Where a hollow lift fork meets its carriage, the welds see a full load come and go all day. Reinforce that root from inside with a pair of equal pieces, and keep the bending stress under 90 MPa.

Datum: fork top at the carriage's front face, on the fork's centre line.

- Moment at the carriage: 4.4 kN·m, from a load spread along 1,200 mm.
- The rest of the root section has 3,140 mm² and a second moment of 1.53 million mm⁴, about an axis 29.3 mm below the top. It is 70 mm deep.
- The top plate's underside is 6 mm down. Existing bars have their inner faces 69 mm from the centre line.
- Lowered, the fork straddles a leg 110 mm wide, which widens to 130 from 490 mm out.
- Needed: 800 a year.

Without reinforcement the underside would see 4.4 kN·m × 40.7 mm / 1.53 million mm⁴ = 117 MPa. The free space beside the leg is 14 mm a side. A 10 mm bar fits and leaves 4 mm for the leg.

The bar lies flat against the existing one and is 64 mm deep at the carriage, from the top plate down to the root's full 70 mm. Two of them raise the second moment to about 2.03 million mm⁴. The stress falls to about 83 MPa underneath and 69 on top.

The full depth runs for 120 mm. Then the bar tapers to 24 mm at 440 mm out, because the moment falls toward the tip. It stops 50 mm before the leg widens, where it would no longer fit.

It is laser-cut from S355 plate to its five-sided outline, and welded to top plate, bar and carriage. Before that, the end at the carriage is bevelled from the leg's side, so that its weld goes right through the 10 mm. A fork's two bars are cut alike but bevelled on opposite faces, so half of each batch is turned over for it. The program leaves the bevel off.

The part in CadQuery (millimetres):

```python
"""Root bar.

Origin: level with the fork's top, at the carriage's front face, in the middle of the bar's thickness.
The two bars stand with their middles 64 mm either side of the fork's centre line.
"""

import cadquery as cq

FORK_T = 6
ROOT_H, ROOT_L, ROOT_BAR_T, ROOT_BAR_END = 70, 120, 10, (440, 30)

end, depth = ROOT_BAR_END
bar = (
    cq.Workplane("XZ")
    .polyline([(0, -FORK_T), (0, -ROOT_H), (ROOT_L, -ROOT_H), (end, -depth), (end, -FORK_T)])
    .close()
    .extrude(ROOT_BAR_T / 2, both=True)
)

result = bar
```
